- A seabed crawler's ore hose, 186 outside, sags when the boom is low. This part catches it and lets it slide as the boom moves.
- Datum: the vehicle's middle, at the undersides of two rails that run fore and aft at x ±700. The part may be welded to them.
- The hose lies on it at x −530, about 374 below the datum, rising 25° to the rear and heading 15° off the vehicle's axis.
- The ground is 880 below the datum; leave at least 400 free.
- Load: about 1 kN of hose and water on deck, doubled in waves.
- No edge may chafe the rubber. Sea water and grit.
- One a year.

Rubber that slides needs a round surface, so the part is one S355 bar of 30 diameter, bent into a wide U. No separate roller or saddle can seize in the grit.

The legs stand 1400 apart under the rails' middles and drop 388 to the bar's centre line. That puts the contact at the asked height and leaves 477 to the ground. The bends have a radius of 90, so the bottom is straight out to x ±610 and the hose's lowest line, at 530, rests on the straight part.

With 2 kN there, 170 from one leg, the moment is 2000 x 0.17 x 1.23 / 1.4 = 299 N m. On a 30 bar that is 113 MPa. The hose also pushes the bar fore and aft, by its slope and by its drag. With a friction of 0.5 that is up to 2000 x (sin 25° + 0.5 x cos 25°) = 1750 N. Both rails hold it, but the nearer leg takes 1.23 / 1.4 of that, 1540 N. At its weld, 388 higher, the moment is 1540 x 0.388 = 597 N m, or 225 MPa in the bar. This is the most it sees, and S355 yields at 355.

The part in OpenSCAD (millimetres):

```openscad
/* Hose cradle, drawn upside down: z points down in the vehicle, and y runs across it.
The origin is the middle of the bottom's centre line; the rails' undersides are at z = -388. */

$fn = 192;

RAIL_X = 700;
CRADLE_D = 30;
CRADLE_R = 90;
CRADLE_DROP = 388;
span = 2 * RAIL_X;
radius = CRADLE_R;
leg = CRADLE_DROP;
d = CRADLE_D;
eps = 0.01;

module side() {
    translate([0, span / 2, -leg])
        cylinder(d = d, h = leg - radius + eps);
    translate([0, span / 2 - radius, -radius])
        rotate([90, 0, 90])
            rotate_extrude(angle = 90)
                translate([radius, 0])
                    circle(d = d);
}

union() {
    side();
    mirror([0, 1, 0]) side();
    rotate([90, 0, 0])
        cylinder(d = d, h = span - 2 * radius + 2 * eps, center = true);
}
```
